A servo motor's rear end carries the rotor's rear bearing, the encoder and two connectors, sealed against water jets. The housing is 98 mm square, with crowned sides and fluted corners. Rearward from its end face: an 84 mm spigot enters 4.5 mm, with a 1.5 mm O-ring round its root; a 35 x 11 mm bearing starts at 5 mm, with a 1.2 mm spring washer behind it; the encoder's three M3 screws sit at 27 mm on a 50 mm circle; the cover closes at 46 mm with four M4 screws on a 79 mm circle. Four M4 tie screws pass at ±33 mm. The connectors stand 46 mm above the axis, 19 mm back and 17.5 mm to each side, each on four M3 screws in a 19.8 mm square. Their wires lead inside, one to an earth screw, and two plugs, 5.5 x 14 and 5 x 3.2 mm, go forward to the winding 28 mm from the axis, at 298° and 255°, counted anticlockwise from the right as seen from the motor's front; the first size of each plug points outward. 3,000 a year.

So many seats at different heights call for a casting. Gravity die casting in A356 suits 3,000 a year; it allows heat treatment, and risers can feed the heavy places. All cover bosses and tie-screw ears run out into the rear face, where the risers stand and are later milled away.

Spigot recess and bearing seat are turned in one chucking. The seat is 12.2 mm deep, for the bearing and its washer. Four 3 mm ribs hold the bearing hub, and two windows in the wall behind leave about 1 mm round the plugs. Pads of about 8 mm carry the encoder and an earth screw. A 63 mm wide pedestal takes both connectors; a slide in the die opens their wire ways, 16 mm at the top and narrowing inward by 2° a side. The tie screws' heads are sunk 13 mm.

CAD program (FreeCAD, mm):

```python
"""Rear shield.

Z = 0 is the housing's end face. Z points forward, to the motor's output, so depths rearward are negative; Y is up.
"""

import FreeCAD as App
import Part
from FreeCAD import Vector
from math import acos, asin, atan2, cos, degrees, hypot, radians, sin, sqrt, tan

LEAD_IN = 0.5
DRAFT, CORE_DRAFT, SKIN = 1, 2, 1  # castings: degrees outside and inside, machining stock
PITCH = {2.5: 0.45, 3: 0.5, 4: 0.7, 5: 0.8, 6: 1, 8: 1.25}
TAP_DRILL = {3: 2.5, 4: 3.3, 5: 4.2, 6: 5, 8: 6.8}
CLEARANCE = {2.5: 2.9, 3: 3.4, 4: 4.5, 5: 5.5, 6: 6.6, 8: 9}
DRILL_POINT, RUN_OUT = 140, 2  # degrees; pitches drilled past a thread
GLAND_DEPTH = 1.2
GLAND_WIDTH = 2
FRAME = 98
CROWN, FLUTE_AT, FLUTE_R, EDGE_R = 170, 32, 13, 1.5
REAR_LEN = 46
REAR_FLANGE_T, REAR_PARTING = 5, 3
BARREL_D, EAR_AT, EAR_R = 91, 33, 5.6
PEDESTAL_W, PEDESTAL_TOP, PEDESTAL_LEN = 63, 46, 33
SPIGOT_D = 84
RECESS_DEPTH = 5
ROOM_D = 79
REAR_ROOM_D = 81
TIE_SINK = 13
TIE_SINK_D = 7.5
REAR_BEARING = (15, 35, 11)
REAR_BOSS_D = 44
REAR_WALL_T = 3.5
WAVE_GAP = 1.2
RIB_T = 3
M4_THREAD = 12
COVER_PCD = 79
COVER_BOSS_D = 12.5
PAD_TOP, PAD_D, PAD_PCD, PAD_THREAD = 27, 8, 50, 6.5
EARTH_PAD = (28, 13)
WIRE_WAY_D, WIRE_WAY_FLOOR, CONNECTOR_THREAD, LEDGE_AT, LEDGE_W = 16, 21, 7.5, 34.5, 23
SOCKET_R = 28
HEADER_ANGLE = 298
SENSOR_ANGLE = 255
PHASE_PLUG = (5.5, 14)
SENSOR_PLUG = (5, 3.2)
PLUG_ROOM = 1.2
CONNECTOR_PITCH, CONNECTOR_Z = 35, -19
BASE_HOLES = 19.8
REAR_FLOOR = -RECESS_DEPTH - REAR_BEARING[2] - WAVE_GAP


def polar(radius, angle):
    return radius * cos(radians(angle)), radius * sin(radians(angle))


def bolt_circle(diameter, count, start=0):
    return [polar(diameter / 2, start + k * 360 / count) for k in range(count)]


def corners(x, y):
    return [(x, y), (-x, y), (-x, -y), (x, -y)]


TIES = corners(EAR_AT, EAR_AT)
COVER_SCREWS = bolt_circle(COVER_PCD, 4)
ENCODER_PADS = bolt_circle(PAD_PCD, 3, 90)
CONNECTORS = [-CONNECTOR_PITCH / 2, CONNECTOR_PITCH / 2]
BASE_SCREWS = corners(BASE_HOLES / 2, BASE_HOLES / 2)
GLAND_D = SPIGOT_D + 2 * GLAND_DEPTH
REAR_BORE = [
    (REAR_BEARING[1] - 7, REAR_FLOOR - REAR_WALL_T - 1), (REAR_BEARING[1] - 7, REAR_FLOOR), (REAR_BEARING[1], REAR_FLOOR), (REAR_BEARING[1], -RECESS_DEPTH, LEAD_IN),
    (SPIGOT_D, -RECESS_DEPTH), (SPIGOT_D, -GLAND_WIDTH, 0.3), (GLAND_D, -GLAND_WIDTH), (GLAND_D, 0, -0.3)]


def chamfered(profile):
    """The profile's points with its chamfers worked in. At an end, a negative chamfer opens a bore's mouth."""
    points = []
    for k, (d, z, *rest) in enumerate(profile):
        if not rest:
            points.append((d, z))
            continue
        for j in (k - 1, k + 1):
            if 0 <= j < len(profile):
                dd, dz = profile[j][0] - d, profile[j][1] - z
                share = abs(rest[0]) / hypot(dd / 2, dz)
                points.append((d + dd * share, z + dz * share))
            else:
                points.append((d - 2 * rest[0], z))
    return points


def turned(profile):
    """The solid between a turned profile and the Z axis."""
    points = chamfered(profile)
    points += [(0, z) for d, z in (points[-1], points[0]) if d != 0]
    points.append(points[0])
    section = Part.Face(Part.makePolygon([Vector(d / 2, 0, z) for d, z in points]))
    return section.revolve(Vector(0, 0, 0), Vector(0, 0, 1), 360)


def tapped_hole(d, depth):
    """A countersunk blind thread that goes down from z = 0; the drill runs deeper than the tap."""
    mouth, core, drilled = d + 0.6, TAP_DRILL[d], depth + RUN_OUT * PITCH[d]
    point = core / 2 / tan(radians(DRILL_POINT / 2))
    return turned([(0, -drilled - point), (core, -drilled), (core, -depth), (d, -depth), (d, (d - mouth) / 2), (mouth, 0), (mouth, 0.3)])


def outline(arcs, inset, z):
    """A closed wire of tangent arcs (x, y, radius, start, end), joined by straight lines and moved inward by inset.

    The arcs run counterclockwise round the area; those that turn clockwise are hollow.
    """
    curves = []
    for x, y, radius, start, end in arcs:
        r = radius - inset if end > start else radius + inset
        points = []
        for angle in (start, (start + end) / 2, end):
            dx, dy = polar(r, angle)
            points.append(Vector(x + dx, y + dy, z))
        curves.append(points)
    edges = []
    for k, points in enumerate(curves):
        edges.append(Part.Arc(*points).toShape())
        following = curves[(k + 1) % len(curves)][0]
        if points[2].distanceToPoint(following) > 1e-4:
            edges.append(Part.LineSegment(points[2], following).toShape())
    return Part.Wire(edges)


def drafted(arcs, height, angle, edge=0):
    """A body or core of a casting that stands on z = 0 and narrows upward, its top edges rounded."""
    body = Part.makeLoft([outline(arcs, 0, 0), outline(arcs, height * tan(radians(angle)), height)], True, True)
    if edge:
        body = body.makeFillet(edge, [e for e in body.Edges if e.BoundBox.ZMin > height - 0.1])
    return body


def placed(shape, placement):
    return shape.transformed(placement.toMatrix())


def facing_rear(z, x=0, y=0):
    """A placement on a face that looks away from the output; its Y is turned over."""
    return App.Placement(Vector(x, y, z), App.Rotation(Vector(1, 0, 0), 180))


def from_rear(points, z):
    return [facing_rear(z, x, y) for x, y in points]


def from_above(x, y, z):
    return App.Placement(Vector(x, y, z), App.Rotation(Vector(1, 0, 0), -90))


def four_times(arcs):
    """The arcs of a quarter, repeated round the Z axis."""
    return [(*polar(hypot(x, y), degrees(atan2(y, x)) + turn), radius, start + turn, end + turn)
            for turn in (0, 90, 180, 270) for x, y, radius, start, end in arcs]


def rounded_rectangle(width, height, radius, x=0, y=0):
    dx, dy = width / 2 - radius, height / 2 - radius
    return [(x + cx, y + cy, radius, 90 * k, 90 * k + 90) for k, (cx, cy) in enumerate(corners(dx, dy))]


def motor_section():
    """The housing's outline: four crowned faces, with a flute at each corner for the key of the screws in the motor's front flange."""
    crown_at, flute = CROWN - FRAME / 2, FLUTE_AT + FLUTE_R
    reach, gap, span = CROWN - EDGE_R, FLUTE_R + EDGE_R, hypot(crown_at + flute, flute)
    a = degrees(atan2(flute, crown_at + flute) - acos((reach ** 2 + span ** 2 - gap ** 2) / (2 * reach * span)))
    x, y = polar(reach, a)
    x -= crown_at
    b = degrees(atan2(flute - y, flute - x))
    return four_times([
        (-crown_at, 0, CROWN, -a, a), (x, y, EDGE_R, a, b),
        (flute, flute, FLUTE_R, 180 + b, 270 - b), (y, x, EDGE_R, 90 - b, 90 - a)])


def barrel_section():
    """The round rear end with its four ears."""
    x = EAR_AT + EAR_R + 2
    y = sqrt((BARREL_D / 2 + 2) ** 2 - x ** 2)
    a = degrees(atan2(y, x))
    return four_times([
        (0, 0, BARREL_D / 2, -a, a), (x, y, 2, 180 + a, 180),
        (EAR_AT, EAR_AT, EAR_R, 0, 90), (y, x, 2, 270, 270 - a)])


def front_room_section():
    """One of the four rooms between the ribs."""
    r, outer, inner = 2.5, ROOM_D / 2 + 1, REAR_BOSS_D / 2
    side = RIB_T / 2 + r
    far, near = sqrt((outer - r) ** 2 - side ** 2), sqrt((inner + r) ** 2 - side ** 2)
    a, b = degrees(asin(side / (outer - r))), degrees(asin(side / (inner + r)))
    return [
        (far, side, r, -90, a), (0, 0, outer, a, 90 - a), (side, far, r, 90 - a, 180),
        (side, near, r, 180, 270 - b), (0, 0, inner, 90 - b, b), (near, side, r, 180 + b, 270)]


def rear_room_section():
    """The round room with the bosses of the cover screws."""
    r, room, boss, boss_at = 2.5, REAR_ROOM_D / 2, COVER_BOSS_D / 2, COVER_PCD / 2
    a = degrees(acos(((room - r) ** 2 + boss_at ** 2 - (boss + r) ** 2) / (2 * (room - r) * boss_at)))
    x, y = polar(room - r, a)
    b = degrees(atan2(y, x - boss_at))
    return four_times([
        (boss_at, 0, boss, 360 - b, b), (x, y, r, b - 180, a),
        (0, 0, room, a, 90 - a), (y, x, r, 90 - a, 270 - b)])


def wire_way_cores():
    """A slide carries these two pins, which open the pedestal to the encoder's room; the plugs pass through them"""
    depth = PEDESTAL_TOP - WIRE_WAY_FLOOR
    slope = tan(radians(CORE_DRAFT))
    return [Part.makeCone(WIRE_WAY_D / 2 - depth * slope, WIRE_WAY_D / 2 + 3 * slope, depth + 3, Vector(x, WIRE_WAY_FLOOR, CONNECTOR_Z), Vector(0, 1, 0))
            for x in CONNECTORS]


def rear_shield_casting():
    """As it leaves the die, which parts at the bead of the flange."""
    slope = 2 * tan(radians(CORE_DRAFT))
    wall = REAR_FLOOR - REAR_WALL_T
    pedestal_h = PEDESTAL_TOP + 1.5 * SKIN
    pedestal = rounded_rectangle(PEDESTAL_W, pedestal_h, 1, 0, -pedestal_h / 2)
    # keeps the holes of the inner connector screws blind
    ledge_h = REAR_ROOM_D / 2 + 1.5 - LEDGE_AT
    ledge = rounded_rectangle(LEDGE_W, ledge_h, 2, 0, -LEDGE_AT - ledge_h / 2)
    seat, recess = REAR_BEARING[1] - 2 * SKIN, SPIGOT_D - 2 * SKIN

    casting = drafted(motor_section(), REAR_PARTING + SKIN, DRAFT).translated(Vector(0, 0, -REAR_PARTING))
    casting = casting.multiFuse([
        placed(drafted(motor_section(), REAR_FLANGE_T - REAR_PARTING, 25), facing_rear(-REAR_PARTING)),
        placed(drafted(barrel_section(), REAR_LEN - REAR_PARTING + SKIN, 0.7), facing_rear(-REAR_PARTING)),
        placed(drafted(pedestal, PEDESTAL_LEN - REAR_PARTING, 0.7), facing_rear(-REAR_PARTING))]).removeSplitter()

    rear_room = drafted(rear_room_section(), REAR_LEN + SKIN + wall, 1.5, 1.5)
    casting = casting.cut(rear_room.translated(Vector(0, 0, -REAR_LEN - SKIN)))
    casting = casting.fuse(placed(drafted(ledge, PEDESTAL_LEN + REAR_FLOOR - 0.5, CORE_DRAFT), facing_rear(REAR_FLOOR))).removeSplitter()
    pads = [Part.makeCone(PAD_D / 2 + 0.3, PAD_D / 2, PAD_TOP + wall + SKIN, Vector(x, y, wall), Vector(0, 0, -1))
            for x, y in ENCODER_PADS + [EARTH_PAD]]
    casting = casting.multiFuse(pads).removeSplitter()

    # between four ribs
    front_room = placed(drafted(front_room_section(), SKIN - RECESS_DEPTH - REAR_FLOOR, CORE_DRAFT, 1.5), facing_rear(SKIN - RECESS_DEPTH))
    for turn in (0, 90, 180, 270):
        casting = casting.cut(front_room.rotated(Vector(0, 0, 0), Vector(0, 0, 1), turn))
    front_ledge = drafted(ledge, -RECESS_DEPTH - 0.5 - wall, CORE_DRAFT)
    casting = casting.fuse(placed(front_ledge, App.Placement(Vector(0, 0, wall), App.Rotation(Vector(0, 0, 1), 180)))).removeSplitter()
    casting = casting.cut(turned([
        (seat - 7 - slope * 4, wall), (seat - 7, REAR_FLOOR + SKIN), (seat - slope * 12, REAR_FLOOR + SKIN), (seat, SKIN - RECESS_DEPTH),
        (recess - slope * RECESS_DEPTH, SKIN - RECESS_DEPTH), (recess, SKIN)]))
    for core in wire_way_cores():
        casting = casting.cut(core)

    # through them the stator's two plugs are pushed in from behind
    for angle, plug in ((HEADER_ANGLE, PHASE_PLUG), (SENSOR_ANGLE, SENSOR_PLUG)):
        window = drafted(rounded_rectangle(plug[0] + 2 * PLUG_ROOM, plug[1] + 2 * PLUG_ROOM, 1.5, SOCKET_R), REAR_WALL_T + 1, CORE_DRAFT)
        window = placed(window, facing_rear(REAR_FLOOR + 0.5))
        casting = casting.cut(window.rotated(Vector(0, 0, 0), Vector(0, 0, 1), angle))
    return casting.removeSplitter()


shield = rear_shield_casting()
shield = shield.common(Part.makeBox(2 * FRAME, 2 * FRAME, REAR_LEN, Vector(-FRAME, -FRAME, -REAR_LEN)))
shield = shield.cut(turned(REAR_BORE))
for x, y in ENCODER_PADS + [EARTH_PAD]:
    shield = shield.cut(Part.makeCylinder(PAD_D / 2 + 0.5, 1, Vector(x, y, -PAD_TOP), Vector(0, 0, -1)))
for place in from_rear(ENCODER_PADS + [EARTH_PAD], -PAD_TOP):
    shield = shield.cut(placed(tapped_hole(3, PAD_THREAD), place))
for place in from_rear(COVER_SCREWS, -REAR_LEN):
    shield = shield.cut(placed(tapped_hole(4, M4_THREAD - 2), place))
for x, y in TIES:
    shield = shield.cut(Part.makeCylinder(CLEARANCE[4] / 2, REAR_LEN, Vector(x, y, -REAR_LEN)))
    shield = shield.cut(Part.makeCylinder(TIE_SINK_D / 2, TIE_SINK, Vector(x, y, -REAR_LEN)))
shield = shield.cut(Part.makeBox(FRAME, 10, REAR_LEN, Vector(-FRAME / 2, PEDESTAL_TOP, -REAR_FLANGE_T - REAR_LEN)))
for x in CONNECTORS:
    for dx, dz in BASE_SCREWS:
        shield = shield.cut(placed(tapped_hole(3, CONNECTOR_THREAD), from_above(x + dx, PEDESTAL_TOP, CONNECTOR_Z + dz)))

result = shield.removeSplitter()
Part.show(result)
```
